Needed: 20,000 a year of the crown of an outer-rotor motor, which links the magnet ring to shaft and propeller. Heights are in mm from the motor's mounting face.

- Shaft: 5.02 mm press seat, with a collar whose top is at 19.5.
- Propeller: its 15 mm hub sits on this part at 24.5.
- Steel ring: 33.5 outside, 30.5 bore, top edge at 20.8, to be bonded concentric.
- Fourteen magnets inside the ring, each spanning 21 degrees, from radius 14.2 to 15.23, tops at 18.8. They must be evenly spaced.
- Stator: radius 14; its windings reach height 20.6 between radii 8.8 and 12.7.
- Peak torque 0.42 N m, up to 20,000 rpm.
- The windings need cooling air. Outdoors, dry.

At this speed runout matters most, so the crown, the 5 mm bore and the spigot for the ring are turned in one chucking from 7075-T6. The 30.46 mm spigot leaves a 0.02 mm glue line all round.

The spigot ends in fourteen notches of 21.4 degrees. The teeth between them, 1.5 mm high, space the magnets and set their height, so the bell does part of the jig's work.

Six windows let air through to the windings. The spokes between them are 2 mm wide and at least 1.6 mm thick. At peak torque each carries 0.42 / (6 x 0.0143) = 4.9 N at its outer end. Even as a plain cantilever 7.1 mm long, it sees under 35 MPa.

The web's underside is at 21.2 mm, 0.6 mm above the windings. A 13 mm raised face seats the propeller.

The model, in CadQuery:

```python
"""Rotor bell. The spigot ends in a comb, with a notch for each magnet."""

import math
import cadquery as cq

SHAFT_D = 5
COLLAR_T = 1
BEARING_W = 5
HIGH_BEARING = 13.5
TUBE_TOP = HIGH_BEARING + BEARING_W
STACK_H = 12
STACK_FROM = 6.8
POLES = 14
MAGNET_ARC = 21
GLUE_LINE = 0.02
COMB_H, COMB_ARC = 1.5, 360 / POLES - MAGNET_ARC - 0.4  # the teeth on the bell that space the magnets
BELL_D = 33.5
RING_BORE = 30.5
RING_TO = 20.8
RIM_TOP, PROP_SEAT, SEAT_D, BELL_HUB_D, SPIGOT_BORE, WEB_UNDER = 22.6, 24.5, 13, 9, 28.8, 21.2
SPOKES, SPOKE_W, WINDOW_FROM, WINDOW_TO, SPOKE_R = 6, 2, 7.2, 14.3, 1.6
EDGE = 0.3  # lead-in chamfers


def turned(points):
    """A solid of revolution about z, from its half section (radius, height)."""
    return cq.Workplane("XZ").polyline(points).close().revolve(360, (0, 0, 0), (0, 1, 0))


def bell_window():
    """The opening between two spokes."""
    half = math.radians(180 / SPOKES)
    (x1, y1), (x2, y2) = [
        (r * math.cos(a), r * math.sin(a))
        for r, a in ((r, half - math.asin(SPOKE_W / 2 / r)) for r in (WINDOW_FROM, WINDOW_TO))
    ]
    return (
        cq.Workplane("XY")
        .moveTo(x1, -y1)
        .lineTo(x2, -y2)
        .threePointArc((WINDOW_TO, 0), (x2, y2))
        .lineTo(x1, y1)
        .threePointArc((WINDOW_FROM, 0), (x1, -y1))
        .close()
        .extrude(PROP_SEAT)
        .edges("|Z")
        .fillet(SPOKE_R)
    )


HUB_UNDER, MAGNET_TOP, SPIGOT_D = TUBE_TOP + COLLAR_T, STACK_FROM + STACK_H, RING_BORE - 2 * GLUE_LINE
SPIGOT_END, NOTCH_ARC = MAGNET_TOP - COMB_H, 360 / POLES - COMB_ARC

section = [(SHAFT_D / 2 + EDGE, HUB_UNDER), (BELL_HUB_D / 2, HUB_UNDER), (BELL_HUB_D / 2, WEB_UNDER), (SPIGOT_BORE / 2, WEB_UNDER), (SPIGOT_BORE / 2, SPIGOT_END),
           (SPIGOT_D / 2 - EDGE, SPIGOT_END), (SPIGOT_D / 2, SPIGOT_END + EDGE), (SPIGOT_D / 2, RING_TO), (BELL_D / 2, RING_TO), (BELL_D / 2, RIM_TOP - 0.8),
           (BELL_D / 2 - 0.8, RIM_TOP), (SEAT_D / 2 + 0.7, PROP_SEAT - 0.7), (SEAT_D / 2, PROP_SEAT), (SHAFT_D / 2, PROP_SEAT), (SHAFT_D / 2, HUB_UNDER + EDGE)]
bell = turned(section)

window = bell_window()
for i in range(SPOKES):
    bell = bell.cut(window.rotate((0, 0, 0), (0, 0, 1), i * 360 / SPOKES))

slope = math.tan(math.radians(NOTCH_ARC / 2))
notch = (
    cq.Workplane("XY")
    .polyline([
        (BELL_HUB_D, -BELL_HUB_D * slope),
        (BELL_D / 2, -BELL_D / 2 * slope),
        (BELL_D / 2, BELL_D / 2 * slope),
        (BELL_HUB_D, BELL_HUB_D * slope),
    ])
    .close()
    .extrude(MAGNET_TOP)
)
for i in range(POLES):
    bell = bell.cut(notch.rotate((0, 0, 0), (0, 0, 1), i * 360 / POLES))

result = bell
```
